Two of these members a vehicle, 60 a year, cross the bottom of a patrol vehicle's centre frame at its front and rear ends. Measured from mid-length, 60 mm square side members butt against the inner face at ±770 mm, and 60 mm square posts stand on top at ±770 and ±175. An axle subframe bolts flat to the outer face with M12 screws at ±133 and ±217, 30 mm above the underside; on the worst bump each pair of screws pulls outward with 39 kN.

The battery's floor lies against the underside and ties this member to its twin. It has 11 mm holes for M8 screws of class 10.9 at ±70, ±140, ±210, ±280 and ±600. The battery and the guards are earthed through this joint and the subframe's, so both need bare metal faces. Body covers leave 1,700 mm of length, and the place is open to spray and grit.

The neighbours are 60 mm square, so a 60 x 60 hollow section gives every joint a flush face to weld. It is sawn from S355 to 1,600 mm, which ends level with the outer sides of the side members.

The wall is 8 mm. That gives the M8 battery screws a full diameter of thread directly in the lower wall, with no nuts inside a closed tube. Eight of the ten threads sit within 280 mm of the middle, around the subframe's pull. There the clamped battery floor has to take the load: the beam alone, bent over the 595 mm to its side member, would see 39,000 x 595 / 25,600 = 910 MPa. Friction alone does not hold the floor: eight screws tightened to about 20 kN each grip 8 x 20 x 0.2 = 32 kN of the two pairs' 78 kN. On the worst bump the floor slips by some 1.5 mm, until the screws bear in its holes. Each then carries 78 / 8 = 9.8 kN, or 9,800 / 36.6 = 270 MPa in shear, half of the 540 MPa at which class 10.9 yields.

An M12 screw tightened on a hollow section would squeeze its walls together. So 22 mm holes pass through both walls at the four subframe positions, for solid tapped bosses to be welded in. The beam is powder-coated with the finished frame, except for its threads and the faces that meet the battery floor and the subframe. These are masked to keep the earth path bare, and the seams are sealed after bolting up.

Powder barely reaches the inside of the tube, so with open ends spray and grit would get in and rust it. A 3 mm steel plate therefore closes each end, welded on all round before coating. It is 52 mm square, which leaves 4 mm of the tube's end for a 3 mm fillet weld, so no bead stands in the way of the battery floor or the side members. Once the bosses are welded in, the only other ways in are the ten threads, which the masking and then the battery screws close. With its plates the beam is 1,606 mm long and still fits between the covers.

CAD program (CadQuery, mm):

```python
"""Lower cross beam. It lies along Z with Y up; the origin is at mid-length in the middle of the section, 30 mm above the underside."""

import cadquery as cq

FRAME_X = 770
FRAME_Y = 580
BEAM = 60
BEAM_WALL = 8
END_PLATE = 3  # welded on all round before coating
BOSS_D = 22
RAIL_X = 175
CHORD_BOLTS = [s * RAIL_X + x for s in (-1, 1) for x in (-42, 42)]
FLOOR_SCREWS = [(s * x, y * FRAME_Y) for y in (-1, 1) for s in (-1, 1) for x in (70, 140, 210, 280, 600)] + [(x * FRAME_X, y) for x in (-1, 1) for y in (-250, 250)]


def box_tube(w, h, wall, length):
    """A hollow section along Z, about its middle."""
    outside = cq.Workplane("XY").box(w, h, length).edges("|Z").fillet(1.5 * wall)
    inside = cq.Workplane("XY").box(w - 2 * wall, h - 2 * wall, length).edges("|Z").fillet(wall / 2)
    return outside.cut(inside)


CROSS_BEAM = 2 * FRAME_X + BEAM
length = CROSS_BEAM

threads = (
    cq.Workplane("XZ")
    .pushPoints([(0, x) for x, y in FLOOR_SCREWS if y == FRAME_Y])
    .circle(8 / 2)
    .extrude(BEAM / 2)
)
across = (
    cq.Workplane("YZ")
    .pushPoints([(0, z) for z in CHORD_BOLTS])
    .circle(BOSS_D / 2)
    .extrude(BEAM / 2, both=True)
)

# The end plates reach halfway across the wall; the weld sits on the other half
plate = (
    cq.Workplane("XY")
    .box(BEAM - BEAM_WALL, BEAM - BEAM_WALL, END_PLATE, centered=(True, True, False))
    .edges("|Z")
    .fillet(BEAM_WALL)
)

beam = (
    box_tube(BEAM, BEAM, BEAM_WALL, length)
    .cut(threads)
    .cut(across)
    .union(plate.translate((0, 0, -length / 2 - END_PLATE)))
    .union(plate.translate((0, 0, length / 2)))
)

result = beam
```
